- Front cover of a warehouse robot; it must come off without disturbing the cover above. 400 a year.
- Datum: floor at the robot's centre, nose at −x, mm.
- Outer surface: continues a 950 circle cut at y = ±351, with 30 corners, leaning in 1° from z = 20.
- Chassis edge: top at z = 48; M5 threads at z = 57, 19° either side of the nose.
- Top cover: its edge runs along z = 235 and down at x = −262, with an 18 corner between.
- Obstacle sensor: face at x = −459, 110 wide, z = 128 to 182, looking forward through three 22 optics at z = 151, y = −30, 0 and 30. A dark pane is bonded inside.
- Two lights, 24 high with their tops at z = 234, span y = 157 to 312 on each side. Their flanges are bonded inside.
- Joining strips are bonded inside both upright edges.
- Hand pushes, dust, indoor temperatures.

The surface is given by its neighbours, so my choices are the wall, the gaps and the openings. At 400 a year I vacuum form it in ABS, 3.1 mm thick, and rout the outline. The 1° lean is enough draft for the tool.

I leave 1.5 mm all along the seam to the top cover and 1.5 mm above the chassis edge. Trimmed plastic edges then never touch, and the nose slides forward on its own once two screws are out. Their holes are 6 mm for M5, to let the plastic grow with heat.

The sensor looks through a window of 130 × 54 mm centred at z = 151, wider than its case on both sides. Its corners have a 4 mm radius, which a router can cut.

The lights sit at the top edge, so I cut notches that are open upward rather than closed slots. The notches run from y = 155.5 to 313.5 and leave 1 to 2 mm at each end of a light, seen from outside.

The part in CadQuery (millimetres):

```python
"""Nose."""

import math
import cadquery as cq

BODY_R, HALF_W, CORNER_R = 475, 351, 30
DRAFT = 1  # the walls lean in so that they leave their tools
UNDER, BAND, SEAM_Z = 20, 48, 235
WALL, SEAM, FOOT_GAP = 3.1, 1.5, 1.5
PANEL_X, PANEL_R = 262, 18
WINDOW_W = 130
WINDOW_H = 54
WINDOW_Z = 151
WINDOW_R = 4
LENS_H = 24
NOTCH_Y, NOTCH_R = (155.5, 313.5), 10
COVER_SCREW_Z = 57
END_SCREW_ANGLE = 19
COVER_HOLE = 6


def lean(z):
    """How far the drafted wall has come in at that height."""
    return (z - UNDER) * math.tan(math.radians(DRAFT))


def plan(inset):
    r, w, corner = BODY_R - inset, HALF_W - inset, CORNER_R - inset
    # the corner arcs run from (flat_x, w) on the sides to (x, y) on the round ends
    flat_x = math.sqrt((r - corner) ** 2 - (w - corner) ** 2)
    x, y = (v * r / (r - corner) for v in (flat_x, w - corner))
    return (
        cq.Workplane("XY", origin=(0, 0, UNDER))
        .moveTo(-flat_x, -w)
        .lineTo(flat_x, -w)
        .tangentArcPoint((x, -y), relative=False)
        .threePointArc((r, 0), (x, y))
        .tangentArcPoint((flat_x, w), relative=False)
        .lineTo(-flat_x, w)
        .tangentArcPoint((-x, y), relative=False)
        .threePointArc((-r, 0), (-x, -y))
        .tangentArcPoint((-flat_x, -w), relative=False)
        .close()
    )


def skin(inset=0.0):
    """The drafted body below the deck, or what lies inset under its surface."""
    return plan(inset).extrude(SEAM_Z, taper=DRAFT)


def end_zone(gap=0.0):
    """What the nose takes of the skin, from its foot up to the seam."""
    foot, top = BAND + FOOT_GAP, SEAM_Z - gap
    return (
        cq.Workplane("XY", origin=(-PANEL_X - gap - BODY_R / 2, 0, foot))
        .box(BODY_R, 2 * BODY_R, top - foot, centered=(True, True, False))
        .edges(">X and >Z")
        .fillet(PANEL_R - gap)
    )


def screw_hole(angle, z, d, depth, above=0.0):
    """A plain hole's tool, square to the round wall."""
    draft = math.radians(DRAFT)
    wall = cq.Plane(
        origin=(BODY_R - lean(z), 0, z),
        xDir=(0, 1, 0),
        normal=(math.cos(draft), 0, math.sin(draft)),
    )
    return (
        cq.Workplane(wall)
        .workplane(offset=above)
        .circle(d / 2)
        .extrude(-(depth + above))
        .rotate((0, 0, 0), (0, 0, 1), angle)
    )


window = (
    cq.Workplane("YZ")
    .center(0, WINDOW_Z)
    .rect(WINDOW_W, WINDOW_H)
    .extrude(-BODY_R)
    .edges("|X")
    .fillet(WINDOW_R)
)

# notches for the two lights
notches = (
    cq.Workplane("YZ")
    .pushPoints([(side * sum(NOTCH_Y) / 2, SEAM_Z) for side in (-1, 1)])
    .rect(NOTCH_Y[1] - NOTCH_Y[0], 2 * (LENS_H + SEAM))
    .extrude(-BODY_R)
    .edges("|X")
    .fillet(NOTCH_R)
)

cover = skin().cut(skin(WALL)).intersect(end_zone(SEAM)).cut(window).cut(notches)
for k in (-1, 1):
    cover = cover.cut(screw_hole(180 + k * END_SCREW_ANGLE, COVER_SCREW_Z, COVER_HOLE, 6, 1))

result = cover
```
